Four decks sit between the two side plates of a robot's lift carriage. Each deck is first lined up on its shaft; then the gap left at each end, 0.5 mm nominal, has to be filled, or the screws would pull the side plates and their rail blocks out of line.

- The joint's face is the deck's end, 16 mm high, against a side plate 96 mm wide.
- Two M6 screws cross it at mid-height, 38 mm either side of the middle, and a 5 mm dowel 26 mm to one side.
- The filler goes in from the back, before screws and dowel.
- The dowel carries the load across the joint; the filler is only squeezed by the screws.
- It must suit gaps that differ from robot to robot, and must not creep in bakes at 80 °C.
- 1,200 a year.

The gap is known only once the deck stands true on its shaft, so the filler is a flat shim, cut in the same outline from several thicknesses of sheet and chosen by measurement. The nominal one is 0.5 mm. Laser cutting suits this: the outline needs no tool, and a new thickness costs only another sheet.

304 shim steel keeps its thickness under the screws, where plastic would creep in the bakes and let them go slack. It also doesn't rust in a joint that is rarely opened.

The shim is 92 × 14 mm, 1 mm inside the deck's edges above and below and 2 mm inside the side plate's edges, so nothing stands out. It covers nearly the whole joint, and the deck can't tip on it.

All three holes are 6.6 mm. That clears the M6 screws and leaves 0.8 mm round the dowel, so the shim never disturbs the dowel's fit. The corners are rounded to 2 mm for the fitter's fingers.

CAD program (OpenSCAD, mm):

```openscad
// Deck shim.

$fn = 96;
eps = 0.01;

DECK_SCREW_Y = 38;
DECK_DOWEL_Y = 26;
DECK_SHIM = [92, 14, 0.5];  // its thickness is chosen at assembly, so that no deck pushes the rail blocks apart or pulls on its shaft
CLEARANCE = 6.6;  // M6
CORNER_R = 2;

length = DECK_SHIM[0];
high = DECK_SHIM[1];
thick = DECK_SHIM[2];

module oblong(x, y, r) {
    offset(r = r)
        square([x - 2 * r, y - 2 * r], center = true);
}

difference() {
    linear_extrude(thick)
        oblong(high, length, CORNER_R);

    for (y = [-DECK_SCREW_Y, DECK_SCREW_Y, DECK_DOWEL_Y])
        translate([0, y, -eps])
            cylinder(d = CLEARANCE, h = thick + 2 * eps);
}
```
